- Drives a robot's axle by roller chain from a worm reducer.
- Shaft stub: 18 mm diameter, 25 mm long, beyond a 24 mm shoulder, with a 6 × 6 × 22 key.
- Chain: ISO 606 08B-1, 12.7 mm pitch. Its middle runs 3.5 mm short of the stub's tip.
- The driven sprocket has 15 teeth and must turn at the same speed.
- Torque 13 N m, 28 at peak, reversing; 100 rpm.
- It must not creep along the shaft, and must come off with hand tools.
- The guard's wall toward the reducer leaves an opening 49 mm wide for the part.
- Greased, in humid air. 50 a year.

Equal speed fixes 15 teeth, which gives a pitch circle of 61 mm. At peak torque the chain pulls with 28/0.0305 = 920 N.

The chain runs at the stub's tip, so the 7 mm tooth ring sits at the outer end and the hub reaches back to the shoulder. At 45 mm the hub passes the guard with 2 mm on each side. Its 25 mm length uses the whole key: 28 N m at 9 mm radius is 3,100 N, on about 40 mm² of key flank, or 78 MPa. C45 takes that.

The blank is turned, the gaps are milled and the keyway is broached. An M6 set screw, a quarter turn from the key, presses on the shaft and stops creep. Its hole lies in the hub, clear of the teeth. Zinc plating finishes it.

The model, in build123d:

```python
"""Motor sprocket. The hub starts at the shaft's shoulder, z = 0; the stub's tip lies at z = 25."""

import math
from build123d import *

BACK = (0, 1, 0)
HANGING = (Align.CENTER, Align.CENTER, Align.MAX)
KEY = 6
KEY_RISE = 2.8
SEAT_D = 18
CHAIN_PITCH = 12.7
TEETH = 15
TOOTH_W = 7
SPROCKET_R = CHAIN_PITCH / 2 / math.sin(math.pi / TEETH)
SPROCKET_D = 65
SPROCKET_HUB_D = 45
SPROCKET_L = 25
GULLET_R = 4.4


def half_section(*steps):
    """Half section about z through (diameter, z) corners."""
    with BuildSketch(Plane.XZ) as section:
        with BuildLine():
            Polyline(*[(d / 2, z) for d, z in steps], close=True)
        make_face()
    return section.sketch


def rims(part, *corners):
    """The circular edges of a round piece at the given (diameter, z) corners."""
    return [e for e in part.edges().filter_by(GeomType.CIRCLE)
            if any(abs(2 * e.radius - d) < 1e-3 and (e.arc_center - Vector(0, 0, z)).length < 1e-3 for d, z in corners)]


def drill(plane, spots, d, depth):
    """Holes from a plane, against its normal, in the piece being built."""
    with Locations(plane), Locations(*spots):
        Cylinder(d / 2, depth, align=HANGING, mode=Mode.SUBTRACT)


def hub_keyway(bore, length):
    Box(bore / 2 + KEY_RISE, KEY, length, align=(Align.MIN, Align.CENTER, Align.MIN), mode=Mode.SUBTRACT)


def gullet(cutter=0):
    """One tooth gap on +x, as tip, root, bottom, root, tip and the middles of its flanks; with a cutter's radius, the path of its centre."""
    seat, rise = Vector(SPROCKET_R, 0), 180 / TEETH
    neighbour = seat.rotate(Axis.Z, 2 * rise)
    toward = (seat - neighbour).normalized()
    flank = [neighbour + toward.rotate(Axis.Z, turn) * (CHAIN_PITCH - GULLET_R + cutter) for turn in (36, 18, 0)]
    return [*flank, seat - Vector(GULLET_R - cutter, 0), *(Vector(p.X, -p.Y) for p in reversed(flank))]


SET_SCREW_Z = (SPROCKET_L - TOOTH_W) / 2
bore = SEAT_D

neck, gap = SPROCKET_L - TOOTH_W, gullet()
with BuildPart() as wheel:
    revolve(half_section((bore, 0), (SPROCKET_HUB_D, 0), (SPROCKET_HUB_D, neck), (SPROCKET_D, neck), (SPROCKET_D, SPROCKET_L), (bore, SPROCKET_L)), Axis.Z)
    chamfer(rims(wheel, (SPROCKET_HUB_D, 0), (SPROCKET_D, neck), (SPROCKET_D, SPROCKET_L)), 1)
    chamfer(rims(wheel, (bore, 0)), 0.5)
    with BuildSketch(mode=Mode.PRIVATE) as cut:
        with BuildLine():
            for k in (0, 2, 4):
                ThreePointArc(*gap[k:k + 3])
            Line(gap[-1], gap[0])
        make_face()
    with BuildSketch(Plane.XY.offset(neck)):
        with PolarLocations(0, TEETH):
            add(cut.sketch)
    extrude(amount=TOOTH_W, mode=Mode.SUBTRACT)
    hub_keyway(bore, SPROCKET_L)
    drill(Plane((0, SPROCKET_HUB_D / 2, SET_SCREW_Z), z_dir=BACK), [(0, 0)], 6, SPROCKET_HUB_D / 2)

result = wheel.part
```
